- Last reduction of the drive that swings a prosthetic thumb across the palm: 25:1, onto a bronze wheel of 25 teeth, 6 mm wide, to be cut to match with a module 0.5 hob.
- The thumb must stay put with the motor off.
- Shaft: 3 mm with a flat 1 mm from its axis, square to the wheel's axis and at most 10.5 mm from it. The motor's gearbox cannot take thrust.
- The shaft runs between two aluminium uprights 9.4 mm apart, each with a 4.5 mm hole round the shaft.
- A clutch at the wheel slips at 1.2 N m.
- Greased, behind seals; 200 a year.

One start gives 25:1 with 25 teeth. On a pitch diameter of 7 mm its lead angle is 4.1°, shallow enough to lock itself, and the shafts stand 9.8 mm apart. A 5 mm worm would leave under 0.4 mm of metal between thread root and bore; this one leaves almost 1.4 mm.

The worm is turned from stainless 303, with a D-shaped bore that takes the drive on its flat.

Since the gearbox cannot take thrust, the worm's own ends do. It is 9.3 mm long, which leaves 0.1 mm of play between the uprights. At the clutch's limit the thrust is 1.2 N m / 6.27 mm = 191 N. The ends are chamfered by 1.2 mm, down to 5.6 mm across. That is inside the thread's root, so the thread does not cut the bearing face. Outside the upright's hole a ring of 8.7 mm² remains, at 22 MPa.

The part in CadQuery (millimetres):

```python
"""Worm."""

import math
import cadquery as cq

MODULE = 0.5
BACKLASH = 0.04
SHAFT_D, SHAFT_FLAT = 3, 1  # the flat, from the axis
WORM_D = 7
WORM_L = 9.3
WORM_ANGLE = math.degrees(math.asin(MODULE / WORM_D))
WORM_LEAD = math.pi * MODULE / math.cos(math.radians(WORM_ANGLE))


def d_shape(d, flat):
    """A circle with a flat toward +x."""
    y = math.sqrt(d * d / 4 - flat * flat)
    return cq.Workplane("XY").moveTo(flat, y).threePointArc((-d / 2, 0), (flat, -y)).close()


def pin_profile(d, length, lead=0.2):
    return [(0, -length / 2), (d / 2 - lead, -length / 2), (d / 2, lead - length / 2), (d / 2, length / 2 - lead), (d / 2 - lead, length / 2), (0, length / 2)]


WORM_TIP, WORM_ROOT = WORM_D / 2 + MODULE, WORM_D / 2 - 1.25 * MODULE
WORM_GROOVE = WORM_LEAD / 2 + BACKLASH - 2.5 * MODULE * math.tan(math.radians(20))  # its width at the root
WORM_BLANK = pin_profile(2 * WORM_TIP, WORM_L, 1.2)

flare = WORM_GROOVE / 2 + 1.3 * math.tan(math.radians(20))
helix = cq.Workplane(obj=cq.Wire.makeHelix(WORM_LEAD, WORM_LEAD, WORM_D / 2))
one_turn = (
    cq.Workplane("XZ")
    .polyline([(WORM_ROOT, -WORM_GROOVE / 2), (WORM_ROOT + 1.3, -flare), (WORM_ROOT + 1.3, flare), (WORM_ROOT, WORM_GROOVE / 2)])
    .close()
    .sweep(helix, isFrenet=True)
)

worm = cq.Workplane("XZ").polyline(WORM_BLANK).close().revolve(360, (0, 0, 0), (0, 1, 0))
for k in range(-4, 4):
    worm = worm.cut(one_turn.translate((0, 0, k * WORM_LEAD)))
worm = worm.cut(d_shape(SHAFT_D + 0.02, SHAFT_FLAT + 0.02).extrude(WORM_L, both=True))

result = worm
```
